Four roller chains in a closed guard are oiled by drops from above. Design the pipe that brings the oil to them. Lengths are from the inlet end.

- The chains want oil at 77, 521.5, 877.1 and 1,321.6 mm. Their top is about 17 mm below the pipe's axis.
- Inlet and far end take push-in fittings for 6 mm tube, each gripping 15 mm.
- Four holders at 30, 350, 745 and 1,190 mm have 6.2 mm bores and a set screw from above. The pipe is slid in lengthwise.
- The guard closes at about 1,400 mm.
- Oil comes in timed shots from the press lubricator, and all four chains should get a similar share.
- 60 a year.

The fittings and holders call for 6 mm outside, so the pipe is precision steel tube of 6 x 1 mm, sawn to length and zinc plated. Steel stands up to the set screws and stays straight between the holders.

One hole lies over each chain, drilled in a jig through the lower wall only: 0.6, 0.7, 0.8 and 1.0 mm, in order from the inlet. Four equal holes of 1 mm would add up to only 3.1 mm² against 12.6 mm² in the 4 mm bore. That would not make the shares similar, as the loss of slow, thick oil goes with length over the fourth power of the diameter: 444.5 / 4⁴ = 1.7 for the bore between the first two holes, against 1.6 / 1⁴ = 1.6 for a 1 mm hole, its entry counted as 0.6 of its diameter in length. The first chain would get about 13 times as much oil as the last. With the graded holes, the same sum gives the four chains 1.06, 1.02, 0.92 and 1 parts from a full pipe, which differ by about 15% at most.

The length is 1,350 mm. That leaves 28 mm beyond the last hole, of which the end cap takes 15 mm, and it stays inside the guard. With no bends or flanges, the pipe slides through all four holders from one end.

The part in build123d (millimetres):

```python
"""Inner drip pipe. It lies along z from its inlet end at z = 0; x is up, so the drip holes are in the -x wall."""

from build123d import *

UP = (0, 0, 1)
RIGHT = (1, 0, 0)
LEFT = (-1, 0, 0)
CHAIN_P = 12.7
FIRST_ROLL_X = 27
SHORT_SPAN = 14
LONG_SPAN = 21
SPANS = (SHORT_SPAN, LONG_SPAN, SHORT_SPAN, SHORT_SPAN, LONG_SPAN, SHORT_SPAN)
ROLL_XS = [FIRST_ROLL_X + CHAIN_P * sum(SPANS[:k]) for k in range(len(SPANS) + 1)]
OIL_D = 6
PIPE_X = -50
PIPE_WALL = 1
DRIP_DS = (0.6, 0.7, 0.8, 1)  # wider from the inlet on, as the bore's loss grows, for similar shares
PIPE_ENDS = (1300, 1215)
DRIP_XS = [ROLL_XS[row::2] for row in (0, 1)]


def at(x, y, z, axis=UP, x_dir=None):
    """The place of a piece whose own z points along axis."""
    return Location(Plane((x, y, z), x_dir=x_dir or (UP if abs(axis[0]) == 1 else RIGHT), z_dir=axis))


def round_tube(d, bore, length):
    with BuildPart() as tube:
        with BuildSketch():
            Circle(d / 2)
            Circle(bore / 2, mode=Mode.SUBTRACT)
        extrude(amount=length)
    return tube.part


row = 0

with BuildPart() as pipe:
    add(round_tube(OIL_D, OIL_D - 2 * PIPE_WALL, PIPE_ENDS[row] - PIPE_X))
    for x, d in zip(DRIP_XS[row], DRIP_DS):
        with Locations(at(-OIL_D / 2, 0, x - PIPE_X, LEFT)):
            Hole(d / 2, OIL_D / 2)

result = pipe.part
```
